Two pairs of 15 mm steel ears take the lower links of a tractor's hitch at the front of a planter, and their inner faces stand 794 mm apart. This part joins them, level with the link pins and 95 mm behind them. On its upper side, 350 mm to either side of the middle, stand the feet of two 50 mm square struts that lean inward at 45° and carry the mast. When the lifted planter hits a bump, each foot presses down and outward with 33 kN. The part works outdoors in soil and dust, and 200 are needed a year.

The struts need a seat as wide as they are, so a 50 mm square tube is the natural choice. Its rounded corners leave 34 mm of that width flat, so the welds along the struts' sides must fill the gaps over the corners. It is sawn square to 794 mm and fits between the ears as it is.

Each foot stands 47 mm from its ear. The outward thrust acts on the tube's top, 25 mm above its axis, and takes back a part of the bending, so the tube bends with 33 kN × (47 − 25) mm = 0.73 kN m between the feet. The thrust stretches it as well. With a 4 mm wall that makes about 76 + 47 = 123 MPa, about half the 235 of S235. A 2.5 mm wall would reach 179. That is still under the limit, but the bumps come again and again, and the welds at the feet would crack sooner, so I keep the 4 mm. The load already counts the bump, so I stay with mild steel, which welds without trouble.

There are no holes. The struts' feet end about 12 mm from the ears, which leaves space for the welds, and any hole between the feet would sit where the tube is most heavily loaded.

The part in CadQuery (millimetres):

```python
"""Headstock tie. z runs along the tube from its middle; on the planter, x points to the rear and y up."""

import cadquery as cq

HITCH_SPAN = 825
HITCH_EAR_T = 15
FORK_PLAY = 1
SECTION_TUBE = 50


def box_section(w, wall, length):
    """Square tube about its middle."""
    inside = cq.Workplane("XY").box(w - 2 * wall, w - 2 * wall, length).edges("|Z").fillet(wall)
    return cq.Workplane("XY").box(w, w, length).edges("|Z").fillet(2 * wall).cut(inside)


TIE_L = HITCH_SPAN - FORK_PLAY - 2 * HITCH_EAR_T

result = box_section(SECTION_TUBE, 4, TIE_L)
```
